Two links hold the wheel of a sprung camera cart upright, and this is the shorter, upper one. 300 such links are needed a year.

Datum: the inner pivot axis.
- Outer pivot: 66 mm outboard and parallel.
- Each pivot has two flanged dry bushes, 14 mm outside and 9 mm long over a 1 mm flange, with flange faces 78 mm apart. They run on sleeves fixed to bodies 73.6 mm wide.
- Between the sleeves, keep clear of everything up to 35 mm from the inner pivot.
- The wheel's upright is a flat block, 11 mm to each side of the outer pivot, that continues below it. The arm turns up to 26° from square to it, outer end up.
- The link passes through a window 108 mm long.
- Worst load: 1.1 kN of compression, plus fore-and-aft kicks from the wheel.
- Used outdoors, without greasing.

The load runs straight along the link, so two legs of 10 × 20 mm are ample: 1,100 / 400 = 3 MPa. What they need is a tie, so that a kick at the wheel cannot skew them. That makes an H, 100 mm wide overall, which leaves 4 mm at each end of the window.

The tie's place is tight. It starts 37 mm from the inner pivot, just outside the space to be kept clear. It ends at 47 mm, because at 26° its lower corner comes within about 2 mm of the upright. That leaves a bar 10 mm wide.

I mill the link from 6061-T6 flat bar: the H from one face, then the round ends and the reamed 14 mm bush seats from each side. A back-chamfer cutter, passed through each seat, cuts its inner mouth.

The seats have a 0.5 mm lead-in on the legs' outer faces, but the bushes go in from between the legs. A sharp edge there would hold the flange's rounded root off the leg and use up the end play, so the four inner mouths have a 1.5 mm × 45° chamfer.

CAD program (CadQuery, mm):

```python
"""Upper arm."""

import cadquery as cq

LEAD = 0.5  # usual lead-in of a seat or thread
EDGE = 1  # chamfer on plates and arms
UPPER_L = 66
UPPER_BAR = (37, 47)
ARM_HALF, ARM_H, LEG_T, ARM_CORNER = 50, 20, 10, 4.5
BUSH_D = 14
BUSH_MOUTH = 1.5  # chamfer between the legs, where the bushes go in; it clears the flange's rounded root

length = UPPER_L
bar = UPPER_BAR

gap, end = ARM_HALF - LEG_T, ARM_H
part = (
    cq.Workplane("XZ")
    .center(length / 2, 0)
    .slot2D(length + ARM_H, ARM_H)
    .extrude(ARM_HALF, both=True)
    .faces("<Y or >Y")
    .edges()
    .chamfer(EDGE)
)

for near, far, inner in ((bar[0], -end, ">X"), (bar[1], length + end, "<X")):
    fork = (
        cq.Workplane("XY")
        .box(abs(far - near), 2 * gap, 2 * ARM_H)
        .edges(f"|Z and {inner}")
        .fillet(ARM_CORNER)
        .translate(((near + far) / 2, 0, 0))
    )
    part = part.cut(fork)

r = BUSH_D / 2
bore = (
    cq.Workplane("XY")
    .polyline(
        [
            (0, ARM_HALF),
            (r + LEAD, ARM_HALF),
            (r, ARM_HALF - LEAD),
            (r, gap + BUSH_MOUTH),
            (r + BUSH_MOUTH, gap),
            (0, gap),
        ]
    )
    .close()
    .revolve(360, (0, 0), (0, 1))
)
for x in (0, length):
    for cutter in (bore, bore.mirror("XZ")):  # the two legs, toward +Y and -Y
        part = part.cut(cutter.translate((x, 0, 0)))

result = part
```
